We need a spacer between the circuit board and the clear cover of a small control unit. It closes the edge and keeps the cover off the screen.

Coordinates start at the unit's centre, y to the rear. Board and cover are both stadiums of 85 x 43 mm, and the spacer's edge shows between them.

- M2 screws clamp the stack at (36.9, 9.9), (25.5, -18.1), (-23.0, 18.6) and (-34.0, -13.5).
- Screen: 1.55 mm high on the board. The cover sags 0.57 mm at its middle when a child leans on it with 50 N.
- Microphone: a 1.5 mm hole in the cover at (21.5, 18) must stay open.
- Reset key: on the front edge at x 17.5, pressed from outside. It needs at least 7 mm of open edge.

The 50 N passes through this part. One a unit, 4,000 units a year.

The height comes first. The screen's 1.55 mm and the cover's 0.57 mm of sag add up to 2.12 mm. A 2 mm sheet would let the cover touch the screen, so I take 2.5 mm. It is smoked acrylic cut by laser, which needs no tool and leaves a clean visible edge.

The microphone limits the ring's width. Its hole reaches 18.8 mm from the centre of the round end. A 2 mm ring has its inner edge at 19.5 mm and clears it, while a 3 mm ring would cover part of it.

Two millimetres can't hold a screw hole, so the ring widens to a 5.5 mm boss at each screw. That leaves 1.65 mm round the 2.2 mm holes. Radii of 1.5 mm blend the bosses in, to avoid sharp notches.

An 8 mm gap in the front edge frees the reset key. The ring is open there, and the clamped stack alone doesn't keep it in shape. From the gap's edge at x 13.5 the 2 mm strip runs about 50 mm to its next screw, and little of the clamping force reaches its free end. Without friction, a finger's push of 1 N would bend that end inward by about 6 mm. So a strip of thin double-sided acrylic tape, 30 x 1.5 mm, sticks this end to the board, from the gap's edge inward. Even if only its first 5 mm took the 1 N, they would carry 1 / (5 x 1.5) = 0.13 MPa, and such tape holds about 0.5 MPa in a short push. At 0.05 mm thick it hardly changes the stack's height. The tape goes on the ring first, and the strip is lined up with the board's edge before it is pressed down.

CAD program (FreeCAD, mm):

```python
"""Upper frame."""

import math
import FreeCAD as App
import Part
from FreeCAD import Vector

M2_HOLE = 2.2
CASE_L = 85
CASE_W = 43
UPPER_T = 2.5
FRAME_W, UPPER_FRAME_W = 3, 2
END_X = (CASE_L - CASE_W) / 2
SCREW_R = 18.7
CASE_SCREWS = [(side * END_X + SCREW_R * math.cos(math.radians(a)), SCREW_R * math.sin(math.radians(a))) for side, a in ((1, 32), (1, -76), (-1, 96), (-1, 226))]
FRAME_BOSS, FRAME_BLEND = 5.5, 1.5
RESET_X = 17.5
RESET_GAP = 8


def slot(length, width):
    x, r = (length - width) / 2, width / 2
    return Part.Face(Part.Wire([
        Part.LineSegment(Vector(-x, -r, 0), Vector(x, -r, 0)).toShape(),
        Part.Arc(Vector(x, -r, 0), Vector(x + r, 0, 0), Vector(x, r, 0)).toShape(),
        Part.LineSegment(Vector(x, r, 0), Vector(-x, r, 0)).toShape(),
        Part.Arc(Vector(-x, r, 0), Vector(-x - r, 0, 0), Vector(-x, -r, 0)).toShape(),
    ]))


def frame_outline(width):
    """A ring round the case's edge, widened at each screw."""
    up = Vector(0, 0, UPPER_T)
    ring = slot(CASE_L, CASE_W).extrude(up)
    ring = ring.cut(slot(CASE_L - 2 * width, CASE_W - 2 * width).extrude(up))
    bosses = []
    for x, y in CASE_SCREWS:
        boss = Part.makeCylinder(FRAME_BOSS / 2, UPPER_T, Vector(x, y, 0))
        # turn the cylinder's seam into the ring, away from the blends
        boss.rotate(Vector(x, y, 0), Vector(0, 0, 1), math.copysign(90, y))
        bosses.append(boss)
    ring = ring.multiFuse(bosses).removeSplitter().Solids[0]
    corners = [
        e for e in ring.Edges
        if len(e.Vertexes) == 2
        and abs(e.BoundBox.ZLength - UPPER_T) < 0.01
        and any(abs(math.dist((e.CenterOfMass.x, e.CenterOfMass.y), screw) - FRAME_BOSS / 2) < 0.01 for screw in CASE_SCREWS)
    ]
    return ring.makeFillet(FRAME_BLEND, corners)


frame = frame_outline(UPPER_FRAME_W)

# gap for the reset key; the long strip beside it is taped to the board
frame = frame.cut(Part.makeBox(
    RESET_GAP, 3 * FRAME_W, UPPER_T + 2,
    Vector(RESET_X - RESET_GAP / 2, -CASE_W / 2 - 3 * FRAME_W / 2, -1)))

for x, y in CASE_SCREWS:
    frame = frame.cut(Part.makeCylinder(M2_HOLE / 2, UPPER_T + 2, Vector(x, y, -1)))

result = frame
Part.show(result)
```
